When a folding chair opens, a pin in each tail of the seat slides along a groove in the rear leg and finally locks there.

Distances are from the tail's outer face.

- Tail: wood, 20 mm thick, with a 7.9 mm through hole.
- Leg: face 1.6 mm outward; groove 11 mm deep, 9 mm wide where loaded.
- Load: about 530 N (an estimate) sideways on the part inside the groove.
- It goes in last, from the tail's inner side, with the chair already together. A repairer must be able to pull it out from there.
- A cross rail's face lies 14.7 mm from the hole's axis on that inner side.
- It must slide on varnished wood without scraping, and it stays in view.
- 24,000 a year, two per chair.

Pulling it out again decides the head: 12 mm across and 3 mm high, standing 4.5 mm clear of the tail so that a claw fits under it. It still clears the cross rail by 8.7 mm.

The shank is 8 mm, which leaves 1 mm of play in the groove. It reaches 11.5 mm past the tail, so 9.9 mm stands in the leg and 1.1 mm stays free at the groove's floor. With 530 N acting about 6.3 mm out, bending is 3.3 Nm, or some 66 MPa, light for steel. A 0.5 mm chamfer leads the nose in.

C10C wire suits cold heading: the head needs only about 4.6 mm of extra wire, so one blow forms it. A knurl rolled on the length inside the tail grips the wood, while the nose stays plain and smooth. Tumbling removes burrs and blackening finishes it.

CAD program (CadQuery, mm):

```python
"""Guide pin. The plain nose runs in the groove, and a diamond knurl holds it in the seat's tail."""

import math

import cadquery as cq

PIN_D = 8
PIN_L = 36
PIN_REACH = 11.5
PIN_CHAMFER = 0.5
PIN_HEAD_D, PIN_HEAD_H, PIN_RIM = 12, 3, 1

r, neck = PIN_D / 2, PIN_REACH - PIN_L
head_r, dome_h = PIN_HEAD_D / 2, PIN_HEAD_H - PIN_RIM
dome_r = (head_r**2 + dome_h**2) / (2 * dome_h)
dome_mid = (head_r / 2, neck - PIN_HEAD_H + dome_r - math.sqrt(dome_r**2 - (head_r / 2) ** 2))

result = (
    cq.Workplane("XZ")
    .moveTo(0, neck - PIN_HEAD_H)
    .threePointArc(dome_mid, (head_r, neck - PIN_RIM))
    .lineTo(head_r, neck)
    .lineTo(r, neck)
    .lineTo(r, PIN_REACH)
    .lineTo(0, PIN_REACH)
    .close()
    .revolve(360, (0, 0, 0), (0, 1, 0))
    .faces(">Z")
    .edges()
    .chamfer(PIN_CHAMFER)
)
```
